- 2,000 a year of the running part of a guide wheel, four to each linear slide.
- Datum: the wheel's axis and mid-plane.
- Rail: its centre lies 20 mm from the axis. The wheel runs in a slot whose 45° bevels are 9 mm apart at 10 mm from the axis and narrow to 6.4 mm.
- On two of the wheels, the smooth back of a 6 mm belt runs round the rim at 12 mm radius.
- Inside: two ball bearings, 16 mm across and 5 mm wide. A steel shim between their inner rings is 10 mm across and 1 mm thick, at most 0.05 mm under. It is loose until the axle goes in.
- Load: 30 N of preload into the bevels, plus about 25 N sideways.
- Must roll quietly without lubricant and stay on its bearings from 5 to 40 °C.
- Width available: 12 mm.

Acetal runs dry on aluminium and machines cleanly. I turn it from bar, because flanks and bearing seats cut in one chucking run true to each other.

The belt sets the diameter at 24 mm. The 45° flanks start from a 5.12 mm crown, and the preload presses them about 0.06 mm into the bevels. The tyre is 10.2 mm wide, with at least 1.2 mm of wall outside the seats.

The seats are 15.9 mm for 16 mm bearings: 0.6% stretch, about 18 MPa in the plastic. Warming by 20 K loosens that by only about 0.2%, so the fit holds.

A rib between the bearings keeps the tyre from creeping sideways. It is 0.95 mm thick, no more than the thinnest shim, so the clamping force goes through the inner rings. Its 10.4 mm bore holds the loose shim within 0.2 mm of the axis, where the axle's tip can find it.

The part in OpenSCAD (millimetres):

```openscad
// Tyre.

$fn = 96;

TYRE_D = 24;
TYRE_WIDTH = 10.2;
TYRE_CROWN = 5;  // the flat between the 45 degree flanks if they only touched the bevels; the belt's back runs on TYRE_LAND, the flat as cut
TYRE_PRELOAD = 0.06;  // each tyre is pressed into the bevels with about 30 N; the flanks are drawn so much into them
TYRE_SEAT = 15.9;  // press fit on the bearing: 0.6% strain, and still tight when 30 K warmer
TYRE_RIB = 0.95;  // traps the tyre between the outer rings; it is no thicker than the thinnest shim
TYRE_RIB_BORE = 10.4;  // holds the inner shim within 0.2 of the axis until the axle is in, and runs clear of it after
TYRE_LEAD = 0.3;
TYRE_LAND = TYRE_CROWN + 2 * TYRE_PRELOAD;

side = TYRE_WIDTH / 2;
crown = TYRE_LAND / 2;
seat = TYRE_SEAT / 2;
rib = TYRE_RIB / 2;
bore = TYRE_RIB_BORE / 2;

// (radius, z) corners above the rib, from the seat out to the crown
half = [
    [seat, rib],
    [seat, side - TYRE_LEAD],
    [seat + TYRE_LEAD, side],
    [TYRE_D / 2 - side + crown, side],
    [TYRE_D / 2, crown]
];

rotate_extrude()
    polygon(concat(
        [[bore, rib - TYRE_LEAD], [bore + TYRE_LEAD, rib]],  // lead on the upper edge of the rib's bore
        half,
        [for (i = [len(half) - 1 : -1 : 0]) [half[i][0], -half[i][1]]],
        [[bore, -rib]]
    ));
```
